- Datum: top face of a ball bearing's inner ring, z up. The ring is 2.7 across; the outer ring, which stands still, begins at 2.8.
- Idles on a steel shaft 1.5 in diameter that rises through that ring and turns at another speed.
- Carries a pressed-on brass wheel with a round 2.93 hole, to sit from z 0.9 to 1.6.
- Drives a 31-tooth wheel, module 0.3, 20 degrees, profile shift -0.5, axis 6.0 away, teeth from z 1.85 to 3.05, at 3.44:1.
- Another gear's underside lies at z 3.25; leave a little end float.
- Up to 38 mN m at stall, in both directions, in a greased and sealed servo.
- 30,000 a year.

Nine teeth give 3.44:1 against 31. They need a positive shift of at least 0.47 to avoid undercut, and +0.5 also cancels the mate's -0.5, so the centres stay at 6.0 mm.

The part is turned from brass bar and hobbed. A wheel in one piece with it would block the hob, so the lower teeth are turned down to chamfered stubs 2.95 mm across and 0.7 mm long. They bite into the wheel's 2.93 mm hole, and the full teeth above form the shoulder.

Below them a foot, 2.2 mm across and 0.9 mm high, stands on the inner ring alone and cannot rub on the outer one. The top ends at z 3.1, which leaves 0.15 mm of float.

The bore is reamed to 1.53 mm, 0.03 over the shaft, because pressing the wheel on closes it slightly. Between bore and tooth roots 0.36 mm of brass remains.

The part in CadQuery (millimetres):

```python
"""Centre pinion. Its origin lies on the axis at the top of the foot, which is z 0.9 of the brief; well_z, z0 and z1 are heights in the servo."""

import math
import cadquery as cq


class Gear:
    def __init__(self, teeth, shift, thin, tip_d, z0, z1):
        self.teeth, self.shift, self.thin = teeth, shift, thin
        self.tip_d, self.z0, self.z1 = tip_d, z0, z1


well_z = 13.9  # the bearing's top face, z 0 of the brief
module = 0.3
pressure_angle = 20
backlash = 0.02
centre_wheel = Gear(33, -0.6, backlash, 10.14, 14.8, 15.5)
centre_pinion = Gear(9, 0.5, 0, 3.55, centre_wheel.z0, 17.0)
centre_seat_d = 2.95
seat_lead = 0.1
centre_foot = (2.2, centre_pinion.z0 - well_z)  # diameter and height; it stands on the lower bearing's inner ring
running = 0.03
lower_bore = 1.5


def polar(r, angle):
    return r * math.cos(angle), r * math.sin(angle)


def root_d(gear):
    return module * (gear.teeth - 2.5 + 2 * gear.shift)


def half_tooth(gear, r):
    """Half the angle that a tooth spans at radius r."""
    alpha, pitch_r = math.radians(pressure_angle), module * gear.teeth / 2
    beta = math.acos(min(pitch_r * math.cos(alpha) / r, 1))
    thickness = module * (math.pi / 2 + 2 * gear.shift * math.tan(alpha)) - gear.thin
    return thickness / (2 * pitch_r) + math.tan(alpha) - alpha - math.tan(beta) + beta


def teeth_outline(gear):
    """Involute teeth, the first one on +x."""
    root, tip, step = root_d(gear) / 2, gear.tip_d / 2, 2 * math.pi / gear.teeth
    start = module * gear.teeth / 2 * math.cos(math.radians(pressure_angle))
    flank = [(r, half_tooth(gear, r)) for r in (start, (start + tip) / 2, tip)]
    foot = flank[0][1]
    outline = cq.Workplane("XY").moveTo(*polar(start, -foot))
    for k in range(gear.teeth):
        up, down = ([polar(r, k * step + side * half) for r, half in flank] for side in (-1, 1))
        outline = (
            outline.threePointArc(up[1], up[2])
            .threePointArc(polar(tip, k * step), down[2])
            .threePointArc(down[1], down[0])
            .lineTo(*polar(root, k * step + foot))
            .threePointArc(polar(root, (k + 0.5) * step), polar(root, (k + 1) * step - foot))
            .lineTo(*polar(start, (k + 1) * step - foot))
        )
    return outline.close()


gear = centre_pinion
bore = lower_bore + running
wheel = centre_wheel
seat_d = centre_seat_d
foot = centre_foot
shoulder = wheel.z1 - gear.z0

# the chamfered seat of the wheel, turned out of the teeth
seat = (
    cq.Workplane("XZ")
    .polyline([
        (seat_d / 2 - seat_lead, 0),
        (seat_d / 2, seat_lead),
        (seat_d / 2, shoulder),
        (gear.tip_d, shoulder),
        (gear.tip_d, 0),
    ])
    .close()
    .revolve(360, (0, 0, 0), (0, 1, 0))
)

result = (
    teeth_outline(gear)
    .extrude(gear.z1 - gear.z0)
    .cut(seat)
    .union(cq.Workplane("XY").circle(foot[0] / 2).extrude(-foot[1]))
    .faces("<Z")
    .workplane(origin=(0, 0, 0))
    .hole(bore)
    .faces("<Z")
    .edges(cq.selectors.RadiusNthSelector(0))
    .chamfer(seat_lead)
)
```
